- Gives a sprung prosthetic foot the shape of a left foot, so that it fills a shoe of size 27 cm, and cushions the ground.
- Sole blade, which it must grip: 250 mm long, 57 mm wide, 7 mm thick, arched. It has to come out for service without tools.
- Datum: heel end of that blade. Two bolt heads with 16 mm washers stand 5 mm below it at x = 151.5, y = ±16 mm.
- Above the blade at the same place, bolts and nuts reach 24.4 mm over its top face. They hold two more blades, the middle and the upper one, 54 mm wide, which run back from x = 165.5 mm to the spring holder and the ankle block.
- Ankle block, 44 mm wide and 68 mm long, stands up through the top. At the opening its middle is 67 mm ahead of the datum, and it leans 12° towards the heel.
- A spring holder, 54 mm wide, lies from x = -2.5 to 23.5 and 13 to 16 mm over the blade. It moves up and down with each step: its rear edge dips 8.5 mm and rises 18 mm.
- Load: 720 N on heel or ball. Indoor use.
- 10 a year.

The shell must stretch over the blade and yield under the heel, so it is rubber. Ten a year don't pay for a steel tool: it is cast cold round a last, in mould halves that meet along a seam at the side.

The blade lies in a bed of its own outline, with a pocket for the toe and a lip over the heel. No screws are needed. The shell goes on toe first, so the bolt heads need a way in: two grooves, 17 mm wide and 6 mm deep, run 60 mm back along the bed. The heel slips in last, with the shell's heel pulled back by hand. From the front of the opening it is 111 mm to the top of the heel's wall and 124 mm to the heel end of the blade, so the rubber must stretch by some 12%. That this goes without tools must be tried on the first casting.

The room above is hollow, with thin side walls at the heel, while the forefoot is thicker. The top opening is 48 mm wide at its front end, for the 44 mm ankle block, and up to 61 mm farther back. Round the heel stands a wall 44.5 mm high and 3 to 4 mm thick. Outside, the shell is 270 mm long and about 86 mm wide, with clefts between the toes and a nail on the big one.

The wall makes the shell fill the heel of the shoe. A heel cut down for the spring holder would be only 16 to 19 mm high over its rear 35 mm. When the holder rises 18 mm, its lower rear edge is still 4 mm below the top of the wall, so it can't catch there on its way down.

The wall needs room that the holder takes up: its square rear corners stand some 6 mm behind the foot's outline, where a closed shoe jams on them. The holder's designer is asked to take them off on a slant, from 11 mm beside the middle at the rear edge to the full width 19 mm ahead of it. The middle blade's designer is asked to take the corners of its tail with them, and both to move the two screws there 4 mm forward. The wall then clears the holder by more than 1 mm. Over a holder with square corners this shell doesn't fit.

With the toe down, the holder's rear edge dips 8.5 mm. Rubber 5.7 mm below it would be pressed in by some 3 mm, so the floor of the room lies lower there, 12 mm over the ground. That leaves about 2 mm with the sole blade unloaded. Load on the heel bends the blade up towards the holder, and the floor with it, so this gap must be tried under 720 N.

The model, in CadQuery:

```python
"""Foot shell. Origin on the ground under the ankle, x to the toes, y to the little toe's side, z up.

The heel end of the sole blade lies at x = -58, z = 6; the blade is turned 3 degrees toe up.
"""

import math
import cadquery as cq

TEST_TILT = 15  # the shank leans back as the shell is drawn, standing on its heel
ANKLE_HEIGHT = 111  # unloaded, with two plates of PLATE_T under the heel: 91 over the ground of the shell
HINGE_C = (-64.3, -39.2)
BLADE_SLOPE = 12  # the middle blade falls towards the toe
MID_WIDTH = 54
MID_T = 7.6
MID_TOP = 0.7
MID_UNDER = MID_TOP - MID_T
FOREFOOT_BOLTS = [(143.5, -16), (143.5, 16)]
LOWER_T, LOWER_CHORD_Z, LOWER_CHORD_SLOPE = 7, -29, -7
LOWER_TOP = MID_UNDER
LOWER_UNDER = LOWER_TOP - LOWER_T
LOWER_HEEL, LOWER_LENGTH = -8, 250
LOWER_TOE = LOWER_HEEL + LOWER_LENGTH
LOWER_LEAVES, ARCH_X, ARCH_Z = 128, 62, -10
LOWER_TOP_LINE = [(LOWER_HEEL - 3, -26.8, 0), (4, -31.2, 36), (ARCH_X, ARCH_Z, 145), (LOWER_LEAVES, LOWER_TOP, 250), (167, LOWER_TOP, 120), (LOWER_TOE + 3, 3.6, 0)]
LOWER_SOLE_LINE = [(LOWER_HEEL - 3, -30.8, 0), (4, -35.2, 36), (ARCH_X, ARCH_Z - LOWER_T, 150), (LOWER_LEAVES, LOWER_UNDER, 250), (157, LOWER_UNDER, 50),
                   (LOWER_TOE + 3, 1.6, 0)]
LOWER_MEDIAL = [(LOWER_HEEL, -24, 20), (85, -24, 300), (150, -28.5, 300), (210, -28.5, 120), (LOWER_TOE, -26, 11), (LOWER_TOE, -6, 8)]
LOWER_LATERAL = [(232, 4, 6), (212, 28.5, 30), (150, 28.5, 300), (85, 24, 300), (LOWER_HEEL, 24, 20)]
HEAD_SEAT_D, HEAD_SEAT_DEPTH = 17, 1  # spot faces for the washers of the forefoot bolts
BASE_W = 120
PLATE_T = 10
SKIN = [(-70, -5, 5, 11.5, 80, 13, 0, 4, 2), (-69, -10, 10, 8.5, 81, 13, 0, 4, 2.2), (-66, -17.5, 17.5, 5.5, 82, 13, 0, 4, 2.6),
        (-60, -24.5, 24.5, 2, 84, 13, 0, 4, 3.2), (-50, -30.5, 30.5, -0.3, 86, 13, 0, 4, 3.5), (-34, -33.5, 33.5, -1, 89, 14, 0, 4, 3.3),
        (-19, -34, 34, -0.5, 101, 19, 0, 2.9, 2.9), (-5, -34, 34.5, 1.5, 105, 34, 0, 2.6, 2.6), (15, -34.5, 35, 7, 101, 43, 0, 2.6, 2.5),
        (36, -35, 36, 11, 89, 46, 0, 3.1, 2.5), (48, -36, 37, 13, 82, 46, -1, 3.1, 2.5), (68, -37.5, 38.5, 15, 76, 44, -3, 2.9, 2.6),
        (92, -40, 41, 16, 69, 40, -4, 2.7, 2.8), (112, -41.5, 43, 16, 63, 37, -7, 2.5, 2.9), (127, -41.5, 43.5, 17, 60.5, 37.5, -10, 2.4, 2.9),
        (146, -40, 43, 23.5, 60, 41.5, -14, 2.4, 2.7), (168, -37.5, 38, 32, 63, 47.5, -18, 2.3, 2.5), (180, -36, 28, 35.5, 62, 51.5, -20, 2.3, 2.4),
        (190, -33.5, 13, 40, 63.5, 54.5, -21, 2.2, 2.2), (196, -30, -2, 45, 62.5, 56, -21, 2.1, 2.1), (199, -26, -12, 50.5, 60, 56, -20, 2, 2),
        (200, -22, -17, 54.5, 57.5, 56, -19.5, 2, 2)]
# At the heel the room clears the spring holder, its rear corners taken off, in all its travel
ROOM = [(-66, -7.5, 7.5, 12.5, 90, 20, 0, 2.5, 3), (-63, -16, 16, 12, 90, 20, 0, 2.5, 3.5), (-58, -21.5, 21.5, 11.5, 90, 21, 0, 2.5, 4),
        (-53, -25.3, 25.3, 8.5, 92, 23, 0, 2.5, 4.2), (-47, -27.7, 27.7, 5.5, 95, 29, 0, 2.5, 4.4),
        (-36, -30.5, 30.5, 5.5, 101, 39, 0, 2.6, 4.2), (-15, -30.4, 30.4, 6.5, 107, 40, 0, 2.5, 3.8), (10, -30.2, 30.2, 12.5, 100, 40, 0, 2.6, 3.6),
        (36, -30, 30, 19.5, 82, 40, 0, 3.1, 3.6), (60, -29.8, 29.8, 22, 73, 40, 0, 3.4, 3.6), (78, -29.7, 29.7, 31.5, 68.5, 40, 0, 3.6, 3.6),
        (92, -29.6, 29.6, 32.5, 65, 40, 0, 3.8, 3.6), (112, -29.4, 29.4, 34, 57.5, 41, 0, 3.8, 3.6), (128, -29.2, 29.2, 37, 55.5, 43, 0, 3.6, 3.5),
        (146, -29, 29, 41.5, 55, 46, 0, 3.4, 3.4), (160, -28, 25, 44.5, 54.5, 48, -3, 3.2, 3.2), (175, -26, 13, 48, 54, 50, -9, 3, 3),
        (187, -22, -9, 51, 53.5, 52, -15, 2.5, 2.5)]
SKIN_SECTIONS, ROOM_SECTIONS, SEAM_R = 48, 32, 0.45
HEAD_GROOVE_L, HEAD_GROOVE_DEPTH = 60, 6  # in the bed, for the heads of the forefoot bolts
RIM_Z, MOUTH_FRONT, MOUTH_W, MOUTH_DEPTH, MOUTH_R = -20.5, 35, 48, 9, 5  # in foot axes
HEEL_CUT = [(-80, 44.5), (-34.5, 44.5), (-19, 64.5)]  # top of the heel's wall, and its rise to the rim
TOE_CLEFTS = [(-7, 188, 54), (6, 184, 53), (18, 177, 51), (29, 168, 48)]  # y, and x, z of the web's centre
NAIL_AT, NAIL_L, NAIL_W, NAIL_R, NAIL_T = (188, -21, 58), 15, 14, 5, 0.5  # the big toe's nail
WEB_R, CLEFT_W, CLEFT_H, CLEFT_L, CLEFT_RISE, CLEFT_FALL = 5.5, 10, 7, 38, 6, 48
FOOT = cq.Location((0, 0, ANKLE_HEIGHT), (0, 1, 0), -TEST_TILT)
BLADES_IN_FOOT = cq.Location((HINGE_C[0], 0, HINGE_C[1]), (0, 1, 0), BLADE_SLOPE)
BLADES = FOOT * BLADES_IN_FOOT
LOWER_CHORD = cq.Location((0, 0, LOWER_CHORD_Z), (0, 1, 0), LOWER_CHORD_SLOPE)
SHELL = cq.Location((0, 0, 2 * PLATE_T))


def rounded_outline(plane, corners):
    """Closed outline of straight lines through corners (u, v, radius), joined by tangent arcs."""
    outline = cq.Workplane(plane)
    for i, (u, v, radius) in enumerate(corners):
        corner = cq.Vector(u, v, 0)
        back = (cq.Vector(*corners[i - 1][:2], 0) - corner).normalized()
        ahead = (cq.Vector(*corners[(i + 1) % len(corners)][:2], 0) - corner).normalized()
        half = back.getAngle(ahead) / 2
        start = corner + back * (radius / math.tan(half))
        outline = outline.lineTo(start.x, start.y) if i else outline.moveTo(start.x, start.y)
        if radius:
            middle = corner + (back + ahead).normalized() * (radius / math.sin(half) - radius)
            end = corner + ahead * (radius / math.tan(half))
            outline = outline.threePointArc((middle.x, middle.y), (end.x, end.y))
    return outline.close()


def lower_blade_body():
    """The room between the blade's two curved faces, within its outline, which lies in the plane of its chord."""
    side = rounded_outline("XZ", LOWER_SOLE_LINE + LOWER_TOP_LINE[::-1]).extrude(MID_WIDTH, both=True)
    outline = rounded_outline(cq.Plane(LOWER_CHORD), LOWER_MEDIAL + LOWER_LATERAL).extrude(MID_WIDTH, both=True)
    return side.intersect(outline)


def section(x, y0, y1, z0, z1, seam, crown, n_top, n_sole, bead):
    """The outline across x: two superellipses that meet at the seam, where the mould leaves a bead."""
    halves = []
    for base, tip, peak, n in ((seam + bead, z1, crown, n_top), (seam - bead, z0, (y0 + y1) / 2, n_sole)):
        points = []
        for k in range(13):
            c, s = math.cos(k * math.pi / 12), abs(math.sin(k * math.pi / 12))
            r = (abs(c) ** n + s ** n) ** (-1 / n)
            points.append(cq.Vector(x, peak + r * c * (y1 - peak if c > 0 else peak - y0), base + r * s * (tip - base)))
        rise = cq.Vector(0, 0, (tip - base) * math.pi / 12)
        halves.append(cq.Edge.makeSpline(points, tangents=[rise, rise * -1], parameters=list(range(13)), scale=False))
    beads = [cq.Edge.makeThreePointArc(cq.Vector(x, y, seam - bead), cq.Vector(x, y + out * bead, seam), cq.Vector(x, y, seam + bead))
             for y, out in ((y0, -1), (y1, 1)) if bead]
    return cq.Wire.assembleEdges([*halves, *beads])


def even(rows, count):
    """Rows at even steps, on curves that pass through the given ones and never overshoot them."""
    steps = [math.hypot(b[0] - a[0], max(abs(v - u) for u, v in zip(a[1:4], b[1:4]))) for a, b in zip(rows, rows[1:])]
    rates = [[(v - u) / h for u, v in zip(a, b)] for a, b, h in zip(rows, rows[1:], steps)]
    slopes = [rates[0], *([2 * p * q / (p + q) if p * q > 0 else 0 for p, q in zip(a, b)] for a, b in zip(rates, rates[1:])), rates[-1]]
    out = []
    for i in range(count):
        s, k = i * sum(steps) / (count - 1), 0
        while k < len(steps) - 1 and s > steps[k]:
            s, k = s - steps[k], k + 1
        t, h = s / steps[k], steps[k]
        out.append([(1 + 2 * t) * (1 - t) ** 2 * a + t * (1 - t) ** 2 * h * p + t * t * (3 - 2 * t) * b + t * t * (t - 1) * h * q
                    for a, b, p, q in zip(rows[k], rows[k + 1], slopes[k], slopes[k + 1])])
    return out


def toe_cleft(y, x, z):
    """A vee groove that runs over the top of the web between two toes, round its end and out underneath."""
    def on_web(angle, along=0):
        """The point at an angle on the web's arc, or so far along the tangent there."""
        a = math.radians(angle)
        return (x + WEB_R * math.cos(a) - along * math.sin(a), z + WEB_R * math.sin(a) + along * math.cos(a))

    under, over = CLEFT_FALL - 90, 90 - CLEFT_RISE
    path = (
        cq.Workplane("XZ", origin=(0, y, 0))
        .moveTo(*on_web(under, -CLEFT_L))
        .lineTo(*on_web(under))
        .threePointArc(on_web((under + over) / 2), on_web(over))
        .lineTo(*on_web(over, CLEFT_L))
    )
    # The flanks leave the groove's floor in the direction (0.15, 1)
    du, dv = CLEFT_W / 2 - 0.4, CLEFT_H
    bow = math.tan((math.atan2(1, 0.15) - math.atan2(dv, du)) / 2) / 2
    u, v = 0.4 + du / 2 - bow * dv, dv / 2 + bow * du
    return (
        cq.Workplane(cq.Plane(origin=(x + WEB_R, y, z), xDir=(0, -1, 0), normal=(0, 0, 1)))
        .moveTo(0.4, 0)
        .threePointArc((u, v), (CLEFT_W / 2, CLEFT_H))
        .lineTo(-CLEFT_W / 2, CLEFT_H)
        .threePointArc((-u, v), (-0.4, 0))
        .close()
        .sweep(path, transition="transformed")
    )


def shell_skin():
    skin = cq.Solid.makeLoft([section(*row, SEAM_R) for row in even(SKIN, SKIN_SECTIONS)])
    above = cq.Workplane("XY").box(600, 300, 300, centered=(True, True, False))
    return cq.Workplane(obj=skin).intersect(above)  # the heel's flat tread


def toe_nail(skin):
    return (
        cq.Workplane("XY")
        .box(NAIL_L, NAIL_W, NAIL_L, centered=(True, True, False))
        .edges("|Z")
        .fillet(NAIL_R)
        .translate(NAIL_AT)
        .intersect(skin.translate((0, 0, NAIL_T)))
    )


def shell_room():
    return cq.Workplane(obj=cq.Solid.makeLoft([section(*row, 0) for row in even(ROOM, ROOM_SECTIONS)]))


RIM = cq.Plane(SHELL.inverse * FOOT * cq.Location((0, 0, RIM_Z)))


def shell_opening():
    """All that lies over the rim and over the heel's wall."""
    front = RIM.toWorldCoords((MOUTH_FRONT + 15, 0, 0))
    return (
        cq.Workplane("XZ")
        .polyline([*HEEL_CUT, (front.x, front.z), (front.x, ANKLE_HEIGHT), (HEEL_CUT[0][0], ANKLE_HEIGHT)])
        .close()
        .extrude(BASE_W / 2, both=True)
    )


def shell_mouth():
    outline = cq.Sketch().rect(2 * MOUTH_FRONT, MOUTH_W).vertices().fillet(MOUTH_R)
    return cq.Workplane(RIM).placeSketch(outline).extrude(MOUTH_DEPTH, both=True)


def shell_bed():
    """Bed of the sole blade, with a pocket for its toe, a lip over its heel and a groove for each bolt head."""
    grooves = (
        cq.Workplane("XY", origin=(0, 0, LOWER_UNDER + HEAD_SEAT_DEPTH))
        .pushPoints([(x + HEAD_SEAT_D / 2 - HEAD_GROOVE_L / 2, y) for x, y in FOREFOOT_BOLTS])
        .slot2D(HEAD_GROOVE_L, HEAD_SEAT_D)
        .extrude(-HEAD_SEAT_DEPTH - HEAD_GROOVE_DEPTH)
    )
    bed = lower_blade_body().union(grooves)
    return cq.Workplane(obj=bed.val().moved(SHELL.inverse * BLADES))


skin = shell_skin()
shell = skin.union(toe_nail(skin))
for cleft in TOE_CLEFTS:
    shell = shell.cut(toe_cleft(*cleft))
for hollow in (shell_opening(), shell_room(), shell_mouth(), shell_bed()):
    shell = shell.cut(hollow)

result = shell
```
